A small toy dog has a black nose on a cream face, and 300,000 of them are needed a year. The face offers a flat seat in a shield-shaped recess about 5.7 mm wide and 4.8 mm high. Near the top of this outline the face curves back, and at the upper corners it lies up to about 0.8 mm behind the seat's plane. A hole of about 2 mm goes through the 1.3 mm wall behind it, 2.4 mm below the recess's top edge. Inside the head, a 3.8 mm round well leads to the hole from behind. The nose may take the full 50 N of a child's hand on the head. It must never come off, since it is small enough to swallow.

Paint would wear off and adhesive alone could let go, so the nose is a separate black ABS piece, held by its own plastic.

A 2 mm peg passes through the wall, and its end is heat-staked into a head 3.2 mm across and 0.8 mm high, which fits the 3.8 mm well. The peg is moulded about 2 mm longer to supply that head: 0.8 × (3.2/2)² = 2.05 mm. A 50 N pull would put 16 MPa on the peg's 3.1 mm².

A push goes straight to the seat, about 11 mm² around the hole, at under 5 MPa. The lower part of the shield outline fills the recess and stops the nose from turning on its round peg.

Where the face curves back, the upper rim has no seat behind it. It would stand up to about 0.8 mm clear of the face, and a fingernail could catch there. The face's designer is therefore asked to build the face out to the seat's plane before the moulds are cut, by up to about 0.8 mm at the upper corners, so that the seat backs the whole outline. The nose is drawn to suit, with a back that is flat out to its rim. The seat then grows to about 14.5 mm², and a 50 N push on it falls to under 4 MPa.

The front is a dome 2.8 mm high with two sunk nostrils. They face forward, so the mould parts at the seat without slides.

The part in build123d (millimetres):

```python
"""Nose, drawn with its peg already staked; staked = False gives the peg as moulded.

It faces -x, with z up. The origin lies inside the head: the seat is at x = -17.2, and the recess's top edge at z = 18.8.
"""

import math
from build123d import *

WALL = 1.3
DRAFT = 1
NOSE_OUTLINE = ((0, 18.8), (1.9, 18.6), (2.8, 17.4), (2.2, 16), (1, 15.1), (0, 14.1))
NOSE_SEAT_X, NOSE_H, NOSE_Z = -17.2, 2.8, 17
NOSE_PEG_Z, NOSE_PEG_D, NOSE_STAKE_D, NOSE_STAKE_H = 16.4, 2, 3.2, 0.8  # the peg is heat-staked inside the face
NOSTRIL = ((0.5, (1.9, 17.4, -0.7), (1.3, 16.6, -0.8), (0.8, 15.7, -0.3)),)


def sin(a):
    return math.sin(math.radians(a))


def cos(a):
    return math.cos(math.radians(a))


def tan(a):
    return math.tan(math.radians(a))


def relief(strokes):
    """The height over (y, z) of soft ridges and grooves, alike on both sides."""
    dabs = []
    for width, *points in strokes:
        length = math.dist(points[0][:2], points[1][:2]) + math.dist(points[1][:2], points[2][:2])
        count = math.ceil(1.5 * length / width)
        for t in (i / count for i in range(count + 1)):
            y, z, high = (a * (1 - t) * (1 - 2 * t) + 4 * b * t * (1 - t) + c * t * (2 * t - 1) for a, b, c in zip(*points))
            dabs.append((y, z, width**2, high * length / count / width / math.sqrt(math.pi)))
    return lambda y, z: sum(high * math.exp(-((abs(y) - u) ** 2 + (z - v) ** 2) / spread) for u, v, spread, high in dabs)


def lofted(rings):
    """A smooth solid through rings of points; the first and the last are laid flat and close it."""
    rings = [[Vector(p) for p in ring] for ring in rings]
    for ring in (rings[0], rings[-1]):
        a, b, c = (ring[len(ring) * k // 3] for k in range(3))
        normal = (b - a).cross(c - a).normalized()
        ring[:] = [p - normal * (p - a).dot(normal) for p in ring]
    return Solid.make_loft([Wire([Edge.make_spline([*ring, ring[0]], parameters=list(range(len(ring) + 1)))]) for ring in rings])


def round_outline(points, count):
    curve = Edge.make_spline([Vector(p) for p in points], periodic=True)
    return [curve.position_at(i / count) for i in range(count)]


def post(x, z, d, y0, y1, draft=DRAFT):
    """A round boss, peg or hole along y: d across at y0, and drafted thinner toward y1 (thicker, if draft is negative)."""
    length, foot = abs(y1 - y0), Plane((x, y0, z), z_dir=(0, y1 - y0, 0))
    return Solid.make_cone(d / 2, d / 2 - length * tan(draft), length, foot) if draft else Solid.make_cylinder(d / 2, length, foot)


def nose_outline(scale_by):
    points = round_outline([*NOSE_OUTLINE, *((-y, z) for y, z in NOSE_OUTLINE[-2:0:-1])], 72)
    return [(p.X * scale_by, NOSE_Z + (p.Y - NOSE_Z) * scale_by) for p in points]


def along_head(y, z, d, x0, x1, draft=DRAFT):
    """A boss, peg or hole along the head's x, drafted like a post."""
    return post(y, z, d, -x0, -x1, draft).rotate(Axis.Z, 90)


staked = True

height, rings, inside = relief(NOSTRIL), [], NOSE_SEAT_X + WALL
for a in (*range(0, 86, 5), 89):
    size = cos(a) ** 0.55 * (1 - 0.03 * sin(a))
    rings.append([(NOSE_SEAT_X - NOSE_H * sin(a) - height(y, z) * sin(a) ** 2, y, z) for y, z in nose_outline(size)])
with BuildPart() as nose:
    add(lofted(rings))
    add(along_head(0, NOSE_PEG_Z, NOSE_PEG_D, NOSE_SEAT_X, inside + (0 if staked else NOSE_STAKE_H * (NOSE_STAKE_D / NOSE_PEG_D) ** 2), DRAFT / 2))
    if staked:
        add(along_head(0, NOSE_PEG_Z, NOSE_STAKE_D, inside, inside + NOSE_STAKE_H, 0))

result = nose.part
```
